The engine bay of a small pusher aircraft needs a cover over the lower left of its tail, open at the rear for cooling air. 24 are needed a year.

Datum: x aft from the nose tip, z up from the aircraft's belly, y left from the centre plane.

- Covers x = 2,690 to 3,065, below z = 246.
- Outside shape, shared with its neighbours:

| x | Half width | Belly z | Widest at z | Superellipse power |
|---|---|---|---|---|
| 2,655 | 208 | 45 | 300 | 3.6 |
| 2,740 | 204 | 61 | 303 | 3.4 |
| 2,830 | 198 | 82 | 305 | 3.1 |
| 2,950 | 186 | 120 | 308 | 2.8 |
| 3,120 | 150 | 205 | 310 | 2.6 |

- The belly rises 3° outward from the centre plane.
- A removable cowl meets the front edge, and is screwed into a nut plate glued behind it at z = 150.
- The upper cowl is glued to it at z = 246, over a 1.2 mm strip that laps 13 mm behind both, with M4 threads 6.5 mm below the seam at x = 2,714 and 2,856.
- The right half meets it at y = 0, with M4 threads 6.5 mm left of the seam at x = 2,780 and 3,020.
- Air load 1.2 kPa; rain; exhaust at 300 °C, partly shielded, about 30 mm inside.

The shape curves both ways and only 24 are made a year, so it is vacuum formed from polycarbonate over one cheap mould, then trimmed.

The split at the centre plane lets the half come off its mould sideways, and the belly's 3° rise serves as draft. The wall is 1.5 mm; the double curve stiffens it against 1.2 kPa.

The upper edge stops 0.18 mm short of the seam and the centre edge 0.09 mm, which leaves a thin glue line on top and the same 0.18 mm between the two halves. Four 4.5 mm holes pass the M4 screws: two below the upper seam and two beside the belly seam. There is no rear wall, so the cooling air leaves freely.

Polycarbonate softens near 150 °C. The shield and the air flow must keep it well below that, which an engine run has to show.

CAD program (CadQuery, mm):

```python
"""Left tail cowl. X runs forward from the nose tip, so the brief's x = 2,690 is X = -2690 here; y and z are the brief's."""

import math
import cadquery as cq

BUTT = 0.18  # glue line where two skins meet edge to edge
POD_ROWS = [
    (0, 0, 232, 232, 232, 2.0, 2.0, 0),
    (-30, 54, 172, 286, 229, 2.0, 2.0, 0),
    (-120, 104, 104, 356, 224, 2.0, 2.2, 0),
    (-300, 152, 44, 452, 220, 2.1, 2.8, 0),
    (-500, 175, 14, 554, 225, 2.2, 3.6, 0),
    (-620, 179, 7, 610, 230, 2.2, 4.0, 0),
    (-740, 180, 4, 627, 235, 2.3, 4.2, 0),
    (-860, 180, 3, 614, 240, 2.4, 4.3, 0),
    (-1050, 180, 2, 572, 245, 2.8, 4.4, 0),
    (-1280, 180, 1, 533, 250, 3.3, 4.5, 0),
    (-1440, 181, 0, 519, 255, 3.6, 4.5, 0),
    (-1560, 214, 0, 556, 260, 4.0, 4.5, 0),
    (-1680, 220, 0, 572, 265, 4.4, 4.5, 0),
    (-1900, 220, 0, 553, 270, 4.5, 4.5, 0),
    (-2130, 219, 0, 527, 280, 4.5, 4.5, 0),
    (-2330, 217, 6, 520, 290, 4.3, 4.3, 0),
    (-2510, 213, 22, 514, 295, 4.0, 4.0, 0),
    (-2580, 211, 32, 509, 298, 3.8, 3.8, 52),
    (-2655, 208, 45, 502, 300, 3.6, 3.6, 93),
    (-2740, 204, 61, 490, 303, 3.4, 3.4, 52),
    (-2830, 198, 82, 474, 305, 3.2, 3.1, 10),
    (-2950, 186, 120, 446, 308, 3.0, 2.8, 0),
    (-3120, 150, 205, 392, 310, 2.8, 2.6, 0),
]
POD_WALL = 1.5
KEEL = 3  # degrees that belly and cowl fall away from the centre seam, as draft
FAIRING_HALF = 70
SADDLE_END, FIREWALL_X, COWL_SEAM_X, COWL_END = -2112, -2510, -2690, -3065
COWL_SEAM_Z = 246
NUT_PLATE_HOLE = 6.5
SCREW_HOLE_D = 4.5


def sin(degrees):
    return math.sin(math.radians(degrees))


def cos(degrees):
    return math.cos(math.radians(degrees))


def tan(degrees):
    return math.tan(math.radians(degrees))


DOWN, LEFT = cq.Vector(0, 0, -1), cq.Vector(0, 1, 0)


def fair(knots, values, t):
    """A smooth curve through the values that never overshoots them."""
    k = min(max(sum(knot <= t for knot in knots) - 1, 0), len(knots) - 2)
    rate = lambda i: (values[i + 1] - values[i]) / (knots[i + 1] - knots[i])

    def slope(i):
        if i in (0, len(knots) - 1):
            return rate(max(i - 1, 0))
        p, q = rate(i - 1), rate(i)
        return 2 * p * q / (p + q) if p * q > 0 else 0

    h = knots[k + 1] - knots[k]
    s = (t - knots[k]) / h
    return (1 + 2 * s) * (1 - s) ** 2 * values[k] + s * (1 - s) ** 2 * h * slope(k) + s * s * (3 - 2 * s) * values[k + 1] + s * s * (s - 1) * h * slope(k + 1)


def pod_row(x):
    """The pod's sizes at x; they run with the root of the distance from the nose, which rounds its tip."""
    knots = [math.sqrt(-r[0]) for r in POD_ROWS]
    return [fair(knots, column, math.sqrt(-x)) for column in list(zip(*POD_ROWS))[1:]]


def pod_outside(x, turn):
    """A point of the pod; turn runs from -90 at the belly over the left side to 90 at the back."""
    half, bottom, top, mid, n_top, n_bottom, fairing = pod_row(x)
    c, s = cos(turn), sin(turn)
    n, high = (n_top, top - mid) if s > 0 else (n_bottom, mid - bottom)
    r = (abs(c) ** n + abs(s) ** n) ** (-1 / n)
    y = half * r * c
    keel = tan(KEEL) * (math.hypot(y, 8) - 8) * min(max((-x - 20) / 300 if s < 0 else (SADDLE_END - x) / 300, 0), 1)
    return cq.Vector(x, y, mid + (high - keel + fairing * math.exp(-((y / FAIRING_HALF) ** 2)) * (s > 0)) * r * s)


def pod_normal(x, turn):
    step = min(4, -x / 2)
    return (pod_outside(x, turn + 0.2) - pod_outside(x, turn - 0.2)).cross(pod_outside(x + step, turn) - pod_outside(x - step, turn)).normalized()


def pod_point(x, turn, depth=0):
    return pod_outside(x, turn) - pod_normal(x, turn) * depth if depth else pod_outside(x, turn)


def turn_at(x, z):
    low, high = -90, 90
    for _ in range(20):
        turn = (low + high) / 2
        low, high = (turn, high) if pod_outside(x, turn).z < z else (low, turn)
    return turn


def on_pod(x, turn, toward):
    """A plane on the pod's outside: z points out, x as nearly as it can toward the way given."""
    normal = pod_normal(x, turn)
    return cq.Plane(pod_outside(x, turn), toward - normal * toward.dot(normal), normal)


TURNS = [-90 + 5 * k for k in range(37)]
COWL = (FIREWALL_X + 30, COWL_END - 30)


def closed_section(points):
    """A closed outline from the points of its left half."""
    points = [cq.Vector(p.x, p.y * (0 < k < len(points) - 1), p.z) for k, p in enumerate(points)]
    other = [cq.Vector(p.x, -p.y, p.z) for p in reversed(points)]
    return cq.Wire.assembleEdges([cq.Edge.makeSpline(half, parameters=list(range(len(half)))) for half in (points, other)])


def pod_body(ends, depth=0):
    """The pod between two stations, so deep under its outside, lofted through evenly spaced sections."""
    front, rear = (math.sqrt(-x) for x in ends)
    fine = [-((front + (rear - front) * k / 400) ** 2) for k in range(401)]
    run = [0]
    for a, b in zip(fine, fine[1:]):
        run.append(run[-1] + math.hypot(b - a, pod_row(b)[0] - pod_row(a)[0]))
    count = round(run[-1] / 26)
    sections = []
    for k in range(count + 1):
        points = [pod_point(fair(run, fine, run[-1] * k / count), turn, depth) for turn in TURNS]
        if k in (0, count):
            points = [cq.Vector(points[len(points) // 2].x, p.y, p.z) for p in points]
        sections.append(closed_section(points))
    return cq.Solid.makeLoft(sections)


# screws along the cowl seam and the centre seam; x points across the seam to the cover
FASTENINGS = [on_pod(x, turn_at(x, COWL_SEAM_Z), DOWN) for x in (-2714, -2856)]
FASTENINGS += [on_pod(x, -90, LEFT) for x in (-2780, -3020)]

limits = cq.Workplane("XY", origin=(COWL_END, BUTT / 2, -10)).box(
    COWL_SEAM_X - COWL_END, 300 - BUTT / 2, COWL_SEAM_Z - BUTT + 10, centered=False
)
panel = cq.Workplane(obj=pod_body(COWL).cut(pod_body(COWL, POD_WALL))).intersect(limits)

for place in FASTENINGS:
    panel = panel.cut(
        cq.Workplane(place).workplane(offset=3).center(NUT_PLATE_HOLE, 0).circle(SCREW_HOLE_D / 2).extrude(-8)
    )

result = panel
```
